Design the hand crank for a trailer jack. Distances run along its axis from the centre of the jack's tube.

It turns in two bushings of 12.15 mm bore, at 23.1 to 31 mm on either side. On the hand side, a gear inside the tube has a slot for a 4 × 18 mm dowel pin with its axis at 21 mm. On the far side there is room inside the bushing for a 12 × 18 × 1 mm shim and a 3 mm spring pin to stop the crank sliding further in. A lock hook beside the tube reaches out to 54.3 mm when pulled, and the crank must sweep past it.

The handle carries a loose grip, which needs a shim behind it, 47 mm of rod, a 2.5 mm washer and 5 mm more for a push-on cap. Lifting takes 14.5 N·m and should need well under 150 N. Expect 250 N against a stop. Nothing may reach more than 200 mm from the axis. 50,000 a year, outdoors.

One bent rod does the whole job: 12 mm bright drawn S355, cross-drilled and plated. The bends have an 18 mm centreline radius, so the inside radius equals the rod's diameter.

The throw is 148 mm, which turns 14.5 N·m into 98 N and leaves room for the grip within 200 mm. With 250 N on the handle, bending and twist together reach about 230 MPa in the arm. The dowel pin's hole weakens the rod further, so that section needs a test.

The arm stands at 62 mm. Its inner face is then at 56 mm and clears the pulled hook by 1.7 mm, or 0.9 mm with the crank pushed in, which is tight, so the bends need checking.

The hole at 21 mm is reamed to 3.98 mm, to grip the dowel pin. The 3 mm hole on the far side lies at 19.8 mm, which leaves 0.8 mm of inward play with the shim in place. Behind the grip's shim, two ears are pinched out of the rod, 2 mm to each side, so no shoulder has to be machined.

The model, in CadQuery:

```python
"""Crank."""

import math

import cadquery as cq

CHAMFER = 0.8  # on the ends of rods
WASHER_T = 2.5
SHIM_T = 1
PIN_D = 4
KEEPER_D = 3
GEAR_BACK = 23
BUSH_OUT = 31
BUSH_IN = GEAR_BACK + 0.1
CRANK_D, CRANK_THROW, CRANK_BEND, ARM_AT = 12, 148, 18, 62
PIN_AT, PIN_PRESS, CRANK_FLOAT = GEAR_BACK - PIN_D / 2, 3.98, 0.8
KEEPER_AT = BUSH_IN - CRANK_FLOAT - SHIM_T - KEEPER_D / 2
GRIP_AT = 81
GRIP_SEAT = 46
GRIP_PLAY = 1
EAR_L, EAR_W, EAR_H = 4, 3, 2
AXLE_CAP_AT = GRIP_AT + GRIP_SEAT + GRIP_PLAY + WASHER_T
AXLE_END = AXLE_CAP_AT + 5


def crank_blank():
    """The bent rod; the origin is on its axis at the centre of the jack's tube, and the hand side is toward -Y."""
    path = (
        cq.Workplane("YZ")
        .moveTo(BUSH_OUT, 0)
        .lineTo(CRANK_BEND - ARM_AT, 0)
        .tangentArcPoint((-ARM_AT, -CRANK_BEND), relative=False)
        .lineTo(-ARM_AT, CRANK_BEND - CRANK_THROW)
        .tangentArcPoint((-ARM_AT - CRANK_BEND, -CRANK_THROW), relative=False)
        .lineTo(-AXLE_END, -CRANK_THROW)
    )
    crank = (
        cq.Workplane("XZ", origin=(0, BUSH_OUT, 0))
        .circle(CRANK_D / 2)
        .sweep(path)
        .faces("<Y or >Y")
        .edges()
        .chamfer(CHAMFER)
    )
    for d, y in ((PIN_PRESS, -PIN_AT), (KEEPER_D, KEEPER_AT)):
        crank = crank.cut(cq.Workplane("XY").center(0, y).circle(d / 2).extrude(CRANK_D, both=True))
    return crank


# ears, pinched from the side behind the grip's shim
ear_base = CRANK_D / 2 + EAR_H
ear_top = ear_base - EAR_L / math.tan(math.radians(60))
ears = (
    cq.Workplane("XY", origin=(0, SHIM_T - GRIP_AT, -CRANK_THROW))
    .polyline([(-ear_base, 0), (ear_base, 0), (ear_top, EAR_L), (-ear_top, EAR_L)])
    .close()
    .extrude(EAR_W / 2, both=True)
)

result = crank_blank().union(ears)
```
